A robot arm stands on top of a cabinet. Under the cabinet's 10 mm deck, a support has to pass the arm's forces into the steel frame.

Requirements, from the arm's vertical axis, with x forward:
- Two steel rails run along x, 40 mm high. Their inner faces are at y ±245 and their tops lie level with the deck's underside.
- The arm's foot is held by six M8 x 35 screws on a 170 mm circle, the first 5° off the x axis, clockwise as seen from above. Their heads seat 19 mm above the deck's underside.
- The arm's cables pass down the middle through a 50 mm hole in the deck.
- The arm tilts its foot with up to 330 N m in any direction, twists it with as much and weighs 430 N with its load.
- The support may tilt 1 mrad at most under that moment, because the tool works up to 1.39 m away.
- Quantity: 100 a year.

The limit here is tilt, not strength. A flat S235 plate between the rails, 490 mm long, tilts sideways by M L / (12 E I). At 20 mm thick and 220 mm wide that is 330,000 x 490 / (12 x 206,000 x 146,700) = 0.45 mrad. Fore and aft it twists instead, by 330,000 x 490 / (4 x 79,000 x 553,000) = 0.93 mrad. A 12 mm plate would fail both ways.

Half the moment goes to each side, so the section through the cable hole and a screw hole sees 165,000 / 10,900 = 15 MPa.

The thickness also gives the screws their thread. A 35 mm screw has 35 - 19 = 16 mm left, two diameters, and the plate holds all of it. 

The plate is laser cut with its 50 mm cable hole. The six M8 holes are tapped in a jig, so that they match the foot. Both ends are welded to the rails.

The part in FreeCAD (millimetres):

```python
"""Arm plate. Carries the arm between the long rails. z = 0 is its underside, 20 mm below the deck's"""

import math

import FreeCAD as App
import Part
from FreeCAD import Vector

FOOT_PCD = 170
FOOT_BOLTS = 6
FOOT_CLOCK = 55
RISER_W = 580
RISER_T = 5
TUBE = 40
ARM_PLATE_L = 220
ARM_PLATE_T = 20
CABLE_WAY = 50
FRAME_Y = RISER_W / 2 - RISER_T - TUBE / 2


def rod(d, z0, z1, x=0, y=0):
    """A cylinder from z0 to z1 at x, y."""
    return Part.makeCylinder(d / 2, z1 - z0, Vector(x, y, z0))


def circle(pcd, count, start=0):
    """Places on a bolt circle."""
    angles = [math.radians(start + 360 * k / count) for k in range(count)]
    return [(pcd / 2 * math.cos(a), pcd / 2 * math.sin(a)) for a in angles]


CROSS_RAIL_L = 2 * FRAME_Y - TUBE


def foot_holes():
    """Places on the foot, in plan from the arm's vertical axis."""
    return circle(FOOT_PCD, FOOT_BOLTS, FOOT_CLOCK + 180)


plate = Part.makeBox(
    ARM_PLATE_L, CROSS_RAIL_L, ARM_PLATE_T, Vector(-ARM_PLATE_L / 2, -CROSS_RAIL_L / 2, 0)
)
plate = plate.cut(rod(CABLE_WAY, 0, ARM_PLATE_T))
for x, y in foot_holes():
    plate = plate.cut(rod(8, 0, ARM_PLATE_T, x, y))

result = plate
Part.show(result)
```
